- One of two folding blades on a drone's clockwise rotor (seen from above). At 4,400 rpm the pair lifts 150 N.
- Datum: the blade's pivot, x outward. The shaft is 40 mm inboard.
- Pivot: 8 mm steel pin, held above and below. The gap is 10.2 mm, less a 0.5 mm washer on each side; a spring takes up the play.
- The root turns in a 25 mm round seat. An 8 mm post stands 16.5 mm inboard of the pivot.
- The blade must fold at least 100° either way.
- The next rotor's shaft is 822 mm away, and its blades are as long.
- Blades of a pair must match within 0.1 g.
- Outdoors, 0 to 40 °C. 18,000 a year.

The largest force on the root is the pull, not the lift. The blade weighs 65 g with its centre 163 mm from the shaft, so at full speed it pulls 0.065 × 461² × 0.163 = 2.25 kN, against 75 N of lift.

PA6-GF30 moulds the twisted shape directly; blades are then paired by weight. Whether it is strong enough is decided at the bore, and is still open.

The root is a 24 mm disc, 9 mm thick, with an 8.2 mm bore, so the pin bears on it with about 31 MPa. The neck leaves the disc at full thickness and blends in with 8 mm radii, with no step to crack at. Three 2 mm flutes core its underside lengthwise, which avoids voids and leaves 180 mm², or 12.5 MPa from the pull; lift adds bending.

Beyond, the chord grows to about 63 mm and tapers to 13 mm, while the pitch falls from 19° to 8° at the tip. The tip is 341 mm out, 60 mm clear of the next rotor's.

Stress at the bore is estimated at 80 MPa. Moist PA6-GF30 breaks at about 100 MPa at room temperature and at less at 40 °C, so the margin is thin: the blade needs a spin test, moist and at 40 °C, before it flies.

The part in build123d (millimetres):

```python
"""Blade CW."""

import math
from build123d import *

DRAFT = 0.6
ROOT_D = 24
ROOT_T = 9
ROOT_BORE = 8.2
ROOT_DRAFT = 1.5
NECK_X, NECK_WAIST, NECK_BLEND = 12.5, [(4, 10.8), (4, -9.7)], 8  # the root keeps its full thickness out to the neck
ROOT_GROOVE_R, ROOT_GROOVE_W, ROOT_WEB = 8.4, 2, 4.8  # coring on both faces, behind the pin only, so that it does not notch the neck
BLADE_ROWS = [
    (NECK_X, 11.5, -11.5, ROOT_T, ROOT_T, 0, 0), (18, 12.8, -14.5, 8.5, 6.4, 4, 0.1), (26, 15, -20, 7.5, 3.6, 12, 0.6), (40, 19.5, -29, 5.8, 1.4, 18, 1.4),
    (56, 23, -35, 5.1, 1, 19, 2), (68, 23.9, -35.5, 5, 1, 18.5, 2.1), (82, 24, -34, 4.9, 1, 17.5, 2.2), (100, 23.5, -32, 4.8, 1, 16.2, 2.2),
    (119, 23, -30, 4.6, 1, 15, 2.1), (164, 22, -25, 4.2, 1, 13, 1.8), (209, 20, -20, 3.6, 1, 11.5, 1.5), (254, 18, -16, 3, 1, 10.2, 1.2),
    (294, 16, -12, 2.5, 1, 9.2, 0.9), (322, 13, -9.5, 2, 1, 8.5, 0.6), (341, 6, -7, 1.5, 1, 8, 0.3),
]
NECK_FLUTES = [
    [(0, ROOT_GROOVE_R, -ROOT_WEB / 2), (4, 7.5, -1.6), (9, 6, -0.2), (16, 6.4, 0.2), (24, 7.3, 1.3), (33, 7.6, 1.3), (44, 7.6, 1.2)],
    [(5, 0, -5), (7, 0, -0.8), (10, 0, 0), (16, 0, 0), (24, 0.3, 0.4), (33, 0.6, -0.3), (44, 1, -1)],
    [(0, -ROOT_GROOVE_R, -ROOT_WEB / 2), (4, -7.4, -1.6), (9, -5.8, -0.2), (16, -6.8, -0.2), (24, -7.4, -1.1), (33, -7, -2.7), (44, -7, -3.8)],
]
BLADE_CONING = 0.8
BASE = (Align.CENTER, Align.CENTER, Align.MIN)
CUT = Mode.SUBTRACT


def outline(points, plane=Plane.XY, radius=0):
    """A sketch through corners (u, v) or (u, v, radius)."""
    with BuildSketch(plane) as sketch:
        Polygon(*[p[:2] for p in points], align=None)
        for u, v, *own in points:
            if r := own[0] if own else radius:
                fillet(sketch.vertices().sort_by_distance((u, v, 0))[0], r)
    return sketch.sketch


def turned(points, arc=360):
    """A profile of (r, z) revolved about Z, evenly to both sides of +x."""
    with BuildPart() as body:
        revolve(outline(points, Plane.XZ.rotated((0, 0, -arc / 2))), Axis.Z, arc)
    return body.part


def boss(d, root, tip, mode=Mode.ADD, draft=DRAFT):
    """A drafted boss or core pin, d across at its tip."""
    wide = d / 2 + abs(tip - root) * math.tan(math.radians(draft))
    with Locations((0, 0, min(root, tip))):
        Cone(*((wide, d / 2) if tip > root else (d / 2, wide)), abs(tip - root), align=BASE, mode=mode)


def waisted_hole(d, length, draft=DRAFT):
    """A hole formed by two core pins that meet in the middle."""
    for way in (-1, 1):
        boss(d, way * length / 2, 0, CUT, draft)


def blade_line(row, hand, face):
    """Points from the leading to the trailing edge on a section's upper (1) or lower (-1) face, or its camber line (0)."""
    x, lead, trail, thickness, land, pitch, camber = row
    rise = x * math.tan(math.radians(BLADE_CONING)) if x > NECK_X else 0
    points = []
    for share, fullness in ((0, 0), (0.06, 0.52), (0.18, 0.88), (0.36, 1), (0.6, 0.8), (0.82, 0.42), (1, 0)):
        y = lead + (trail - lead) * share
        middle = y * math.tan(math.radians(pitch)) + camber * 4 * share * (1 - share) + rise
        points.append((x, hand * y, middle + face * (land + (thickness - land) * fullness) / 2))
    return points


def root_plan(z):
    """The root at a height: its disc, blended into the neck."""
    _, lead, trail, *_ = BLADE_ROWS[0]
    lean = math.tan(math.radians(ROOT_DRAFT))
    with BuildSketch(Plane.XY.offset(z)) as plan:
        Circle(ROOT_D / 2 - abs(z) * lean)
        Polygon(*[(x, y + math.copysign(ROOT_T / 2 - abs(z), y) * lean) for x, y in (*NECK_WAIST, (NECK_X, trail), (NECK_X, lead))], align=None)
        fillet(plan.vertices().filter_by(lambda v: 0 < v.X < NECK_X), NECK_BLEND)
    return plan.sketch


def groove(middle, floor, mouth):
    """The drafted section of the coring in root and neck."""
    half, lean = ROOT_GROOVE_W / 2, abs(mouth - floor) * math.tan(math.radians(ROOT_DRAFT))
    return [(middle - half - lean, mouth), (middle - half, floor, 0.7), (middle + half, floor, 0.7), (middle + half + lean, mouth)]


hand = -1

sections = []
for row in BLADE_ROWS:
    upper, middle, lower = ([Vector(p[1:]) for p in blade_line(row, 1, face)] for face in (1, 0, -1))
    draft = Vector((upper[0] - middle[0]).length * math.tan(math.radians(ROOT_DRAFT)), 0)
    with BuildSketch(Plane.YZ.offset(row[0])) as section:
        with BuildLine():
            Spline(*upper)
            Polyline(upper[-1], middle[-1] - draft, lower[-1])
            Spline(*reversed(lower))
            Polyline(lower[0], middle[0] + draft, upper[0])
        make_face()
    sections.append(section.sketch)
with BuildPart() as blade:
    loft(sections)
    loft([root_plan(z) for z in (-ROOT_T / 2, 0, ROOT_T / 2)], ruled=True)
    for way in (-1, 1):
        add(turned(groove(ROOT_GROOVE_R, way * ROOT_WEB / 2, way * ROOT_T), 180), rotation=(0, 0, 180), mode=CUT)
    with GridLocations(1, 2 * ROOT_GROOVE_R, 1, 2):
        add(turned([(0, ROOT_T), (0, ROOT_WEB / 2), *groove(0, ROOT_WEB / 2, ROOT_T)[2:]], 180), mode=CUT)
    for flute in NECK_FLUTES:
        loft([outline(groove(y, z, z - ROOT_T), Plane.YZ.offset(x)) for x, y, z in flute], mode=CUT)
    waisted_hole(ROOT_BORE, ROOT_T)
    if hand < 0:
        mirror(about=Plane.XZ, mode=Mode.REPLACE)

result = blade.part
```
